- Carries a cable reel between two lifting arms. The reel turns on it; the spindle stands still.
- Datum: the middle between the arms.
- Each arm has open saddles for a 60 mm shaft, between 441 and 531 mm from the middle. Jaws close over it there.
- The reel's two plain bushes, 60.5 mm bore, lie 362 to 396 mm from the middle.
- Two collars with a 60.4 mm bore are fixed on it between the bushes, by M8 set screws.
- Reel and cable weigh 240 kg, so each bush loads it with 1.2 kN, and double that in a jolt. The reel turns at 30 rpm.
- It may stand out up to 150 mm past the saddles.
- People handle the reel with its spindle when empty. Rain; 40 a year.

Bushes and saddles lie close together, so bending is slight. From a bush's middle to the nearest saddle plate is about 68 mm; 2.4 kN there makes 163 N m. A 60 × 5 tube has a section modulus of 11 cm³, so it sees 15 MPa. A solid bar would gain nothing and weigh 27 kg, where the tube weighs 8.3.

The 5 mm wall is there for the set screws and the jaws, which press on it locally. S355 helps against dents.

Bushes and collars are bored 0.5 and 0.4 mm over size. That is enough play for cold-drawn tube as it comes, whose surface is smooth enough for slow bushes. So I only saw it to 1,220 mm and dress the ends. It stands out 124 mm past one saddle and 34 mm past the other.

Paint would rub off under the bushes, so it is phosphated and oiled.

The part in FreeCAD (millimetres):

```python
"""Spindle. z runs along it from the end that stands out less; the middle between the arms is at z = 565."""

import FreeCAD as App
import Part
from FreeCAD import Vector

SPINDLE_D, SPINDLE_WALL, SPINDLE_Y = 60, 5, (-655, 565)


def ring(outside, bore, length):
    """A plain ring or tube from z = 0 up."""
    return Part.makeCylinder(outside / 2, length).cut(Part.makeCylinder(bore / 2, length))


def make_spindle():
    return ring(SPINDLE_D, SPINDLE_D - 2 * SPINDLE_WALL, SPINDLE_Y[1] - SPINDLE_Y[0])


result = make_spindle()
Part.show(result)
```
